Under the flat steel base of a benchtop chiller, a dust filter slides in from one end to cover the air slots, and a rail along each side must carry it; 4,000 identical rails are needed a year. Measured from the base's underside and the slots' centre line, the filter is 168 mm wide and 180 long, with a flat rim 0.9 thick at the bottom, whose leading corners are cut off by 6 mm, and a foam seal on top, 4.3 in all, and the seal must be squeezed by 0.4 against the base. The slots reach 70.5 mm from the centre line and must stay clear, other sheet begins at 101 mm, the rail may hang down 12 mm and be 200 long, and the user pushes the filter in without seeing it, on a bench that may be damp.

The filter's rim has to run 3.9 mm below the base, which is its 4.3 mm height less the squeeze. A Z section does this in one piece: a 12 mm flange for spot welding to the base, a short web, and a ledge that reaches 12 mm inwards. With the web 84.7 mm from the centre line, the filter has 0.7 mm to the web on each side and the ledge ends clear of the slots. Not all of this is free play: the bend between web and ledge has an inside radius of 0.9 mm, so a rim pushed 0.4 mm off centre climbs it by 0.2 mm, which the foam takes up.

A step of 3.9 mm is too low for a press brake's usual tools, so the rail is stamped from 0.91 mm steel strip, which 4,000 a year can carry. It is powder coated together with the base after welding, against damp.

The user can't see the entry, so both ends of the ledge slope down at 20° for about 10 mm and lead the rim in. Sideways, the rim's cut corners find the way between the webs. Because both ends are alike, the same rail serves left and right, turned half round.

A hand that pushes the filter in unseen could cut itself on square corners of 0.91 mm sheet. The corners of the sloped ends are therefore rounded to a radius of 3 mm in the blank, and their edges are deburred before coating. Each slope keeps its full length from 75.7 to 79.7 mm off the centre line, and the rim's straight front edge, which reaches 78 mm, still runs onto it there.

The model, in OpenSCAD:

```openscad
// Filter rail. A Z under the base; the ends of its ledge slope down to lead the filter in.
// z = 0 is the base's underside; y = 0 is the web's inner face, 84.7 from the slots' centre line, which lies towards -y.

$fn = 96;

THIN = 1.21;
LIGHT = 0.91;
PANEL_Z = 29;
BASE_Z = PANEL_Z + THIN;
MESH = [146, 156, 0.4];
FILTER_SEAL_H = 3;
FILTER_SQUEEZE = 0.4;
FILTER_Z = BASE_Z - LIGHT - MESH[2] - FILTER_SEAL_H + FILTER_SQUEEZE;
RAIL_L = 160;
RAIL_W = 12;
RAIL_FLARE = [10, 20];  // length, angle
FLARE_R = 3;  // at the corners of the sloped ends; deburr their edges

x = RAIL_L / 2 + 1;
top = FILTER_Z - BASE_Z;
ledge = top - LIGHT / 2;
low = top - LIGHT;

function polar(r, angle) = [r * cos(angle), r * sin(angle)];

function arc(centre, r, start, end) =
    let (steps = ceil(abs(end - start) / 360 * $fn))
    [for (i = [0 : steps]) centre + polar(r, start + (end - start) * i / steps)];

// The Z, with both bends at LIGHT inside and 2 * LIGHT outside
module section() {
    upper = [2 * LIGHT, -2 * LIGHT];
    lower = [-LIGHT, top + LIGHT];
    polygon(concat(
        [[RAIL_W, 0]],
        arc(upper, 2 * LIGHT, 90, 180),
        arc(lower, LIGHT, 0, -90),
        [[-RAIL_W, top], [-RAIL_W, low]],
        arc(lower, 2 * LIGHT, -90, 0),
        arc(upper, LIGHT, 180, 90),
        [[RAIL_W, -LIGHT]]
    ));
}

// Side view of the ledge, bent down at both ends
module flared_ledge() {
    angle = RAIL_FLARE[1];
    bend = [x - 1.5 * LIGHT * tan(angle / 2), low - LIGHT];
    tip = [x, ledge] + polar(RAIL_FLARE[0], -angle);
    half_t = polar(LIGHT / 2, 90 - angle);
    right = concat(
        arc(bend, 2 * LIGHT, 90, 90 - angle),
        [tip + half_t, tip - half_t],
        arc(bend, LIGHT, 90 - angle, 90)
    );
    left = [for (i = [len(right) - 1 : -1 : 0]) [-right[i][0], right[i][1]]];
    polygon(concat(right, left));
}

// What is rounded off the sloped ends, two corners at each
module corner_waste() {
    for (end = [0, 180], side = [0, 180])
        translate([0, -RAIL_W / 2 - 1, ledge])
            rotate([0, 0, end])
                translate([x, 0, 0])
                    rotate([side, RAIL_FLARE[1], 0])
                        translate([RAIL_FLARE[0] - FLARE_R, RAIL_W / 2 - 1 - FLARE_R, 0])
                            linear_extrude(height = 2 * LIGHT, center = true)
                                difference() {
                                    square(FLARE_R + 1);
                                    circle(FLARE_R);
                                }
}

module rail() {
    union() {
        rotate([90, 0, 90])
            linear_extrude(height = RAIL_L, center = true)
                section();
        difference() {
            rotate([90, 0, 0])
                translate([0, 0, 2])
                    linear_extrude(height = RAIL_W - 2)
                        flared_ledge();
            corner_waste();
        }
    }
}

rail();
```
